The lower fin of a drone is also its tail foot. Its two thin skins end at the fuselage's belly and need closing and bonding there.

- Skins: 0.7 mm thick. Inside them the root is leaf-shaped, about 500 mm long and 37 mm wide, widest at some 30% from the leading edge.
- A 16 mm carbon spine passes through on the centre line, 154 mm ahead of the trailing edge. It leans forward 21° from square to the root.
- The spine alone takes the landing loads, up into the fuselage. This piece only ties the skins to each other and to the belly.
- It is slid along the spine during assembly.
- Mass counts, as it sits far aft. Rain can reach it. 60 a year.

Two edges of 0.7 mm make a poor glue joint on a painted belly. A filler between them turns the root into one land up to 37 mm wide. As the spine carries the foot's loads, that filler needs bulk rather than strength, so I cut it from 6 mm rigid PMI foam sheet, whose closed cells keep the rain out. PVC foam must not take its place, as it gives off hydrogen chloride under the laser. PMI gives off some hydrogen cyanide there, so the laser is run only with its lid shut and its fumes drawn off outdoors. The laser follows the leaf shape, and the piece weighs next to nothing.

At its underside the outline keeps 0.1 mm from each skin for glue. The leading edge runs forward some 13 mm over the foam's thickness, so near the front the gap widens to about 2 mm at the belly.

The outline stops short of both edges. Where the foam ends, the skins are still over 15 mm apart at the front and over 6 mm at the rear. As drawn, the root is open at both ends. Both pockets must be plugged with offcuts of the foam, set in thickened epoxy, and the gaps beside the foam filled with the same epoxy, all flush with the foam, before the fin goes on to the belly; it adds a few grams.

The spine crosses at a slant, so a round hole would jam. Through 6 mm of foam a 16 mm tube leaning 21° needs 19.4 mm lengthwise. The slot is 22 mm long and 17 mm wide, which lets the rib slide along the spine and settle where the skins and the belly want it.

The part in build123d (millimetres):

```python
"""Keel root rib. Closes the lower fin's root, and gives it a wide land on the belly.

Y runs aft, from an origin about 2 mm behind the skins' trailing edge; Z runs up from the underside.
"""

import math
from functools import cache
from build123d import *

BOND = 0.1  # glue line
SEAM = 0.09  # each formed half ends so far short of the parting plane
TAIL_Y = 1750
KEEL = ((1140, 275, 1741, 298, 20), (1305, 211, 1753, 238, 18), (1416, 158, 1765, 180, 16), (1516, 100, 1777, 118, 14), (1590, 52, 1788, 61, 12), (1660, 0, 1799, 0, 10))
FIN_SEAT = (446.3, -6.7)
KEEL_SEAT = (269.7, 3.2)
SKIRT = 4  # forming tools reach so far past the seam
BEAM_D = 16
SPINE_FOOT = (1702, 16)
SPINE_RAKE = 24
KEEL_ROOT_RIB, KEEL_ROOT_DROP = 6, 6.4  # its thickness, and how far its underside lies below the skins' root
CUT = Mode.SUBTRACT


def spline(points):
    return Edge.make_spline([Vector(p) for p in points], parameters=list(range(len(points))))


def ring(*runs):
    """A closed wire: a spline through each run of points, and straight lines where two runs don't meet."""
    edges = []
    for run, following in zip(runs, (*runs[1:], runs[0])):
        edges.append(spline(run) if len(run) > 2 else Edge.make_line(*run))
        if (Vector(run[-1]) - Vector(following[0])).length > 1e-6:
            edges.append(Edge.make_line(run[-1], following[0]))
    return Wire(edges)


def skirted(runs, skirt):
    """A half section, closed on its seam or, with a skirt, so far past the centre plane."""
    runs = [[Vector(p.X if p.X > 1e-3 else -BOND if skirt else SEAM, p.Y, p.Z) for p in run] for run in runs]
    first, last = runs[0][0], runs[-1][-1]
    flare, down = (last - first).normalized() * skirt / 8, Vector(skirt, 0, 0)
    return ring(*runs, [last + flare - down, first - flare - down]) if skirt else ring(*runs)


def fin_run(rows, k, out=0.0, beyond=0.0):
    """Points of half a fin's section from the leading edge aft, on the surface that lies so far out from the rows."""
    lead, trail = Vector(0, *rows[k][:2]), Vector(0, *rows[k][2:4])
    along, half, points = (trail - lead).normalized(), rows[k][4], []
    before, after = rows[max(k - 1, 0)], rows[min(k + 1, len(rows) - 1)]
    edges = [Vector(0, after[j] - before[j], after[j + 1] - before[j + 1]) for j in (0, 2)]
    front, back = (edge / edge.cross(along).length for edge in edges)
    lead, trail = lead + front * beyond, trail + back * beyond
    for t in (math.pi * j / 20 for j in range(21)):
        run, rise, share = (trail - lead).length * math.sin(t) / 2, half * (0.9 * math.cos(t) + 0.45 * math.cos(2 * t)), (1 - math.cos(t)) / 2
        step, sweep = out / math.hypot(run, rise), front.length + (back.length - front.length) * share
        points.append(lead + (trail - lead) * share - along * rise * step * sweep + Vector(half * math.sin(t) * (0.9 + 0.45 * math.cos(t)) + run * step, 0, 0))
    return points


@cache
def fin_body(rows, out=0.0, skirt=0.0, beyond=0.0):
    """The left half of a fin; its last section is moved on by beyond."""
    return Solid.make_loft([skirted([fin_run(rows, k, out, beyond * (row is rows[-1]))], skirt) for k, row in enumerate(rows)])


def fin_section(rows, z, at=Location()):
    """The section inside a fin's skins, at that height in that frame, as a face short of both edges."""
    cut = section(at.inverse() * fin_body(rows, 0, SKIRT), Plane.XY.offset(z)).edges().sort_by(Axis.X)[-1]
    side = sorted(((p.X - BOND, p.Y) for p in cut.positions([0.04 + 0.88 * k / 14 for k in range(15)])), key=lambda p: p[1])
    return Face(ring(side, [(-x, y) for x, y in side[::-1]]))


SPINE_AT = Location((0, *SPINE_FOOT), (SPINE_RAKE, 0, 0))
FIN_AT, KEEL_AT = (Location((0, TAIL_Y, z), (slope, 0, 0)) for z, slope in (FIN_SEAT, KEEL_SEAT))

outline = fin_section(KEEL, -KEEL_ROOT_DROP, KEEL_AT)
spine = Plane(KEEL_AT.inverse() * SPINE_AT)
with BuildPart() as rib:
    with BuildSketch():
        add(outline)
        with Locations((0, spine.origin.Y - (spine.origin.Z + KEEL_ROOT_RIB / 2) * spine.z_dir.Y / spine.z_dir.Z)):
            SlotOverall(BEAM_D + KEEL_ROOT_RIB, BEAM_D + 1, rotation=90, mode=CUT)
    extrude(amount=KEEL_ROOT_RIB)

result = rib.part
```
